This part holds the motor, screw, guide rod and far bearing of a miniature lens focus drive in line on the lens's flat seat; 500,000 are needed a year. The screw, 1.7 mm across, runs 3.0 mm above the seat; counted from its axis and the motor's front face, the seat has 1.2 mm pegs 4.8 mm to the right at 2.7 and 20.3 mm, and an M1.6 thread 9.0 mm to the right at 24.2 mm, the far bearing's 2.6 mm spigot enters a face at 24.2 mm, and a 0.98 mm rod with a 0.82 mm tip lies 2.45 mm to the right at screw height. The 6.5 mm motor hangs beyond the seat's end, where its can reaches 0.25 mm and its pins 2.4 mm below the seat; it has a 5.1 mm hole in its face, with claw roots 1.3 mm wide at 9° above the right and every 72°, a slider passes down to 2.3 mm below the axis, and pushes along the screw reach 4 N.

The slider passes 0.7 mm above the seat, so the floor must be thinner than that. Sheet of 0.4 mm leaves 0.3 mm of air. A progressive die cuts 304 stainless strip and turns both walls up, so that floor and walls are one piece with no joint between the motor's seat and the far bearing's.

Bending moves holes, so the rod's two are reamed in line afterwards: 0.99 mm near the motor for a slip fit, and 0.80 mm at the far end, which grips the 0.82 mm tip.

Three pegs, 0.6 mm across, are half-sheared 0.2 mm out of the near wall. They touch a 5.06 mm circle, which centres the motor in its 5.1 mm hole, and each stands close beside a claw root, which sets the motor's angle. The shaft hole of 2.2 mm clears the screw by 0.25 mm all round. An ear beside the far wall reaches the M1.6 screw. The seat's pegs enter 1.3 mm holes.

The part in OpenSCAD (millimetres):

```openscad
// Bracket.

$fn = 96;

SHEET = 0.4;
BEND_R = 0.4;
AXIS_HEIGHT = 3.0;
FAR_WALL = 24.2;  // inner face
WALL_RIGHT = 3.5;
WALL_SHOULDER = 3.3;
SHOULDER_R = 0.8;
WALL_CORNER_R = 0.4;
FAR_WALL_LEFT = -2.3;
PLATE_LEFT = -3.75;
PLATE_WAIST = -2.5;
PLATE_RIGHT = 6.0;
PLATE_END = 23.6;
WAIST_FROM = 8.9;
WAIST_TO = 21.9;
EAR_LEFT = 4.7;
EAR_RIGHT = 10.6;
EAR_END = 26.0;
EAR_ROOT = 21.4;
EAR_TIP = 22.4;
RELIEF_W = 0.5;
RELIEF_DEPTH = 0.3;
CARRIER_NOTCHES = [8.6, 14.3];
NOTCH_R = 1.0;
NOTCH_DEPTH = 0.15;
MOUNT_HOLES = [[4.8, 2.7, 1.3], [4.8, 20.3, 1.3], [9.0, 24.2, 1.7]];  // x, y, d: two for pegs of 1.2, and M1.6 clearance in the ear
SHAFT_HOLE = 2.2;
BEARING_HOLE = 2.7;
NEAR_BEND = SHEET + BEND_R;
FAR_BEND = FAR_WALL - BEND_R;
ROD_X = 2.45;
ROD_BORE = 1.0;      // reamed, in the slider
ROD_TIP_HOLE = 0.8;  // reamed, in the far wall
ROD_D = ROD_BORE - 0.02;
ROD_HOLE = ROD_D + 0.01;
CAN_D = 6.5;
CLAWS = 5;  // on each yoke, for ten poles and 18 degree steps
YOKE_HOLE = 5.1;
CUP_CLAW_ANGLE = 9;  // the first claw root in the motor's face, counted upward from the right
PILOT_D = YOKE_HOLE - 0.04;
PILOT_H = 0.2;
PEG_D = 0.6;
PEG_R = (PILOT_D - PEG_D) / 2;
WALL_PEGS = [for (p = [[1, -26], [3, -26], [4, 26]]) CUP_CLAW_ANGLE + p[0] * 360 / CLAWS + p[1]];
EPS = 0.01;

function polar(r, angle) = [r * cos(angle), r * sin(angle)];

function unit(v) = v / norm(v);

// Points on an arc, both ends included.
function arc(centre, r, from, to) =
    let (n = max(2, ceil(abs(to - from) / 360 * $fn)))
    [for (i = [0:n]) centre + polar(r, from + (to - from) * i / n)];

// The points that round the corner c, between its neighbours a and b.
function fillet(a, c, b, r) =
    let (
        u = unit(a - c),
        v = unit(b - c),
        half = acos(u * v) / 2,
        centre = c + unit(u + v) * r / sin(half),
        first = c + u * r / tan(half) - centre,
        from = atan2(first[1], first[0]),
        turn = cross(v, u) > 0 ? 1 : -1
    )
    arc(centre, r, from, from + turn * (180 - 2 * half));

function xy(p) = [p[0], p[1]];

// A face from corners [x, y] or [x, y, radius], counter-clockwise.
module rounded(corners) {
    n = len(corners);
    polygon([
        for (i = [0:n - 1])
            let (c = corners[i])
            each len(c) == 3
                ? fillet(xy(corners[(i + n - 1) % n]), xy(c), xy(corners[(i + 1) % n]), c[2])
                : [c]
    ]);
}

// Extrudes an x-z sketch from y towards the far end.
module across(y, depth) {
    translate([0, y + depth, 0])
        rotate([90, 0, 0])
            linear_extrude(depth)
                children();
}

// The section of a right-angle bend, with ends that reach into the plate and the wall.
module elbow(inner, thickness) {
    outer = inner + thickness;
    polygon(concat(
        [[outer, -EPS]], arc([0, 0], outer, 0, 90), [[-EPS, outer]],
        [[-EPS, inner]], arc([0, 0], inner, 90, 0), [[inner, -EPS]]
    ));
}

module plate_outline() {
    relief_y = NEAR_BEND + RELIEF_DEPTH;
    slope = PLATE_WAIST - PLATE_LEFT;
    difference() {
        rounded([
            [-CAN_D / 2, NEAR_BEND], [WALL_RIGHT, NEAR_BEND],
            [WALL_RIGHT, relief_y, 0.2], [WALL_RIGHT + RELIEF_W, relief_y, 0.2],
            [WALL_RIGHT + RELIEF_W, NEAR_BEND, 0.08], [PLATE_RIGHT, NEAR_BEND, 1.2],
            [PLATE_RIGHT, EAR_ROOT, 0.6], [EAR_RIGHT, EAR_TIP, 1.2],
            [EAR_RIGHT, EAR_END, 0.3], [EAR_LEFT, EAR_END, 0.6],
            [EAR_LEFT, PLATE_END, 0.4], [WALL_RIGHT, PLATE_END, 0.18],
            [WALL_RIGHT, FAR_BEND], [FAR_WALL_LEFT, FAR_BEND],
            [FAR_WALL_LEFT, PLATE_END, 0.18], [PLATE_LEFT, PLATE_END, 0.4],
            [PLATE_LEFT, WAIST_TO, 0.4], [PLATE_WAIST, WAIST_TO - slope, 0.6],
            [PLATE_WAIST, WAIST_FROM + slope, 0.6], [PLATE_LEFT, WAIST_FROM, 0.4],
            [PLATE_LEFT, relief_y, 0.2], [-CAN_D / 2, relief_y, 0.2]
        ]);
        for (y = CARRIER_NOTCHES)
            translate([PLATE_RIGHT + NOTCH_R - NOTCH_DEPTH, y])
                circle(NOTCH_R);
    }
}

// An end wall above its bend: round like the can, and widened on the right for the rod.
module wall_outline(left) {
    r = CAN_D / 2;
    axis = [0, AXIS_HEIGHT];
    rise = WALL_SHOULDER - AXIS_HEIGHT;
    tangent = atan(rise / WALL_RIGHT) + acos(r / norm([WALL_RIGHT, rise]));
    corner_r = left > -r ? WALL_CORNER_R : 0;
    corner_x = left + corner_r;
    corner_z = sqrt(pow(r - corner_r, 2) - pow(corner_x, 2));
    end = atan2(corner_z, corner_x);
    polygon(concat(
        [[left, NEAR_BEND], [WALL_RIGHT, NEAR_BEND]],
        fillet([WALL_RIGHT, NEAR_BEND], [WALL_RIGHT, WALL_SHOULDER], axis + polar(r, tangent), SHOULDER_R),
        arc(axis, r, tangent, end),
        corner_r > 0 ? arc(axis + [corner_x, corner_z], corner_r, end, 180) : []
    ));
}

module end_wall(y, left, hole, rod_hole, bend_y, start) {
    translate([left, bend_y, NEAR_BEND])
        rotate([90, 0, 90])
            linear_extrude(WALL_RIGHT - left)
                rotate(start)
                    elbow(BEND_R, SHEET);
    across(y, SHEET)
        difference() {
            wall_outline(left);
            translate([0, AXIS_HEIGHT])
                circle(d = hole);
            translate([ROD_X, AXIS_HEIGHT])
                circle(d = rod_hole);
        }
}

module pegs() {
    for (angle = WALL_PEGS)
        translate([0, AXIS_HEIGHT] + polar(PEG_R, angle))
            circle(d = PEG_D);
}

difference() {
    union() {
        linear_extrude(SHEET)
            difference() {
                plate_outline();
                for (h = MOUNT_HOLES)
                    translate([h[0], h[1]])
                        circle(d = h[2]);
            }
        end_wall(0, -CAN_D / 2, SHAFT_HOLE, ROD_HOLE, NEAR_BEND, 180);
        end_wall(FAR_WALL, FAR_WALL_LEFT, BEARING_HOLE, ROD_TIP_HOLE, FAR_BEND, 270);
        // half-sheared pegs, which centre and clock the motor
        across(-PILOT_H, PILOT_H)
            pegs();
    }
    across(SHEET - PILOT_H, PILOT_H + EPS)
        pegs();
}
```
